- 3,000 a year, two per product.
- Job: the back housing of a wearable walking aid is set down on tables and floors; two of these carry it and keep it from sliding.
- Each fits a plain 5 mm hole through the housing's 3.4 mm bottom wall. The hole must end up watertight, IP56.
- Inside, the housing's floor lies 4.5 mm to one side of the hole's axis, and a circuit board 5 mm to the other.
- Load: the product weighs up to 3 kg, so about 15 N each, plus knocks when it is put down.
- Outdoor use, -10 to 45 °C, sun and rain.
- It should go in from outside by hand and stay in.

One rubber piece can be foot, fastener and seal together. EPDM suits sun, rain and frost, and a round shape moulds simply.

The stem is 5.5 mm thick in the 5 mm hole, a tenth over, so it presses on the bore all round and seals it. Behind the 3.4 mm wall a barb of 6.9 mm holds it. Its radius of 3.45 clears both the floor at 4.5 and the board at 5. The barb tapers to 4.5 mm over its last 2 mm, so the tip finds the hole and the rubber can be pushed through.

Outside, the foot is 11 mm across and 11 mm long with a half-round end, which still lands on rubber when the housing is set down tilted. At the wall it widens to 12.4 mm to spread the 15 N.

The part in FreeCAD (millimetres):

```python
"""Foot, drawn upside down: Z = 0 is the outer face of the housing's bottom wall, and Z points out of the housing, toward the ground."""

import FreeCAD as App
import Part
from FreeCAD import Vector
import math

BASE_WALL = 3.4
FOOT_D = 11
FOOT_LENGTH = 11
FOOT_STEM = 5


def make_foot():
    r, stem, barb = FOOT_D / 2, 1.1 * FOOT_STEM / 2, -BASE_WALL  # the stem is a tenth thicker than its hole, which it seals
    points = [(0, FOOT_LENGTH), (0, barb - 2.5), (stem - 0.5, barb - 2.5), (stem + 0.7, barb - 0.5), (stem + 0.7, barb), (stem, barb), (stem, 0), (r + 0.7, 0), (r, 2), (r, FOOT_LENGTH - r)]
    outline = Part.makePolygon([Vector(x, 0, z) for x, z in points])
    middle = Vector(r * math.sqrt(0.5), 0, FOOT_LENGTH - r + r * math.sqrt(0.5))
    dome = Part.Arc(Vector(r, 0, FOOT_LENGTH - r), middle, Vector(0, 0, FOOT_LENGTH)).toShape()
    profile = Part.Face(Part.Wire(outline.Edges + [dome]))
    return profile.revolve(Vector(0, 0, 0), Vector(0, 0, 1), 360)


result = make_foot()
Part.show(result)
```
